Design the draught shield round the pan of a 0.01 mg weigh module. A robot lowers tubes into it through a port in the deck above. Datum: the centre of the module's top, z up.

- The module's top is 124 x 104, with M3 threads at (±57, ±47). Its load pin, 12 across and 20 high, must never be touched. Nor must the pan on it, which is 40 across and reaches up to z = 62; its hub, 20 across, comes down to z = 12.
- The gripper is 99 across, comes down to z = 85 and may stand 10 off centre.
- The port is 130 across, its underside at z = 118. Drips from its edge must be caught and kept off the pin.
- A shutter swings over the shield with its underside at z = 112.5. Its actuator bolts on at 110°, 78 from the axis, centred at z = 88, by two M3 screws 42 apart.
- Two ionisers, flanges 58 x 44, blow in from left and right at z = 74, each on two M3 screws 48 apart.
- 25 a year.

A round shield with three flat pads, windows and a flared mouth would be many pieces in sheet. Sintered in PA12 it is one, with no tooling for 25 a year.

The gripper needs 49.5 + 10 = 59.5 mm of radius, so the bore is 124 mm, which leaves 2.5. Over the last 8 mm it flares to a 135 mm mouth, wider than the port, so drips fall inside. The rim ends at 112 mm, 0.5 under the shutter.

The floor is closed, 4 mm thick. A collar round the pin leaves 1.5 mm of air all round and stands 6 mm above the floor, so about 70 ml can collect before any reaches the pin. The collar's top, at z = 10, stays 2 mm under the pan's hub. Four lugs carry the floor out to the module's threads.

The ionisers' pads have 36 mm windows. All three pads have bores for M3 inserts, since threads cut in nylon wear.

The part in FreeCAD (millimetres):

```python
"""Balance well. The draught shield, which stands on the weigh cell. Its mouth is wider than the port, and catches what drips; its floor is closed, with a collar round the load pin."""

import math

import FreeCAD as App
import Part
from FreeCAD import Vector

BALANCE_WELL = dict(bore=124, wall=3, floor=4, h=112, mouth=135, rim=139, flare=8, collar=(15, 20, 10), lug=(57, 47), lug_d=12, pad=68, window=36, window_z=74, screw=24)
SHUTTER = dict(arm=96, gap=0.5, angle=110)
ACTUATOR = dict(h=40, axis=18, ears=26, screw=21, horn_t=4)
DOWN = Vector(0, 0, -1)
UP = Vector(0, 0, 1)
CLEAR = {3: 3.4, 4: 4.5, 5: 5.5, 6: 6.6}
INSERT_L = 5


def polar(r, angle):
    return r * math.cos(math.radians(angle)), r * math.sin(math.radians(angle))


def panel(x0, x1, y0, y1, radius, depth):
    """A block with rounded corners, from z = 0 down."""
    block = Part.makeBox(x1 - x0, y1 - y0, depth, Vector(x0, y0, -depth))
    corners = [e for e in block.Edges if e.BoundBox.ZLength > depth / 2]
    return block.makeFillet(radius, corners)


def turn(profile):
    """A turned half section of (r, z) corners."""
    points = [Vector(r, 0, z) for r, z in profile]
    return Part.Face(Part.makePolygon(points + points[:1])).revolve(Vector(0, 0, 0), UP, 360)


def lug(x, y, d, h):
    """A round-ended arm from the axis to (x, y)."""
    length = math.hypot(x, y)
    a, b = Vector(0, -d / 2, 0), Vector(length, -d / 2, 0)
    c, e = Vector(length, d / 2, 0), Vector(0, d / 2, 0)
    edges = [
        Part.LineSegment(a, b).toShape(),
        Part.Arc(b, Vector(length + d / 2, 0, 0), c).toShape(),
        Part.LineSegment(c, e).toShape(),
        Part.LineSegment(e, a).toShape(),
    ]
    arm = Part.Face(Part.Wire(edges)).extrude(Vector(0, 0, h))
    return arm.rotated(Vector(0, 0, 0), UP, math.degrees(math.atan2(y, x)))


def inserts(m, points):
    return [Part.makeCylinder((m + 1) / 2, INSERT_L + 2, Vector(x, y, 0), DOWN) for x, y in points]


def pair(x, *rest):
    return [(x, *rest), (-x, *rest)]


def well_face(r, angle, z):
    """A face on a well's side: y up, z outward."""
    turned = App.Rotation(Vector(*polar(1, angle + 90), 0), UP, Vector(*polar(1, angle), 0), "ZXY")
    return App.Placement(Vector(*polar(r, angle), z), turned)


def on_face(face, shape):
    return shape.transformed(face.toMatrix())


IONISER_FACES = [well_face(BALANCE_WELL["pad"], angle, BALANCE_WELL["window_z"]) for angle in (0, 180)]
SHUTTER_Z = BALANCE_WELL["h"] + SHUTTER["gap"]
ACTUATOR_TOP = SHUTTER_Z - ACTUATOR["horn_t"] - SHUTTER["gap"]
ACTUATOR_FACE = well_face(SHUTTER["arm"] - ACTUATOR["axis"], SHUTTER["angle"], ACTUATOR_TOP - ACTUATOR["h"] / 2)
WELL_SCREWS = [p for y in (BALANCE_WELL["lug"][1], -BALANCE_WELL["lug"][1]) for p in pair(BALANCE_WELL["lug"][0], y)]

w, r, (way, collar, collar_h) = BALANCE_WELL, BALANCE_WELL["bore"] / 2, BALANCE_WELL["collar"]
h, floor = w["h"], w["floor"]

well = turn([(0, 0), (r + w["wall"], 0), (r + w["wall"], h - w["flare"]), (w["rim"] / 2, h - 2), (w["rim"] / 2, h), (0, h)])
added = [lug(x, y, w["lug_d"], floor) for x, y in WELL_SCREWS]
added += [on_face(face, panel(-30, 30, -26, 26, 5, r / 2)) for face in IONISER_FACES]
added.append(on_face(ACTUATOR_FACE, panel(-ACTUATOR["ears"], ACTUATOR["ears"], -ACTUATOR["h"] / 2, ACTUATOR["h"] / 2, 4, r / 2)))
well = well.multiFuse(added).removeSplitter()

# the bore, with a 2 mm chamfer round its floor
well = well.cut(turn([
    (0, 0), (way / 2, 0), (way / 2, collar_h), (collar / 2, collar_h), (collar / 2, floor),
    (r - 2, floor), (r, floor + 2), (r, h - w["flare"]), (w["mouth"] / 2, h), (0, h),
]))

holes = [Part.makeCylinder(CLEAR[3] / 2, floor, Vector(x, y, floor), DOWN) for x, y in WELL_SCREWS]
for face in IONISER_FACES:
    holes.append(on_face(face, Part.makeCylinder(w["window"] / 2, r / 2, Vector(0, 0, 0), DOWN)))
    holes += [on_face(face, hole) for hole in inserts(3, pair(w["screw"], 0))]
holes += [on_face(ACTUATOR_FACE, hole) for hole in inserts(3, pair(ACTUATOR["screw"], 0))]
for hole in holes:
    well = well.cut(hole)

result = well.removeSplitter()
Part.show(result)
```
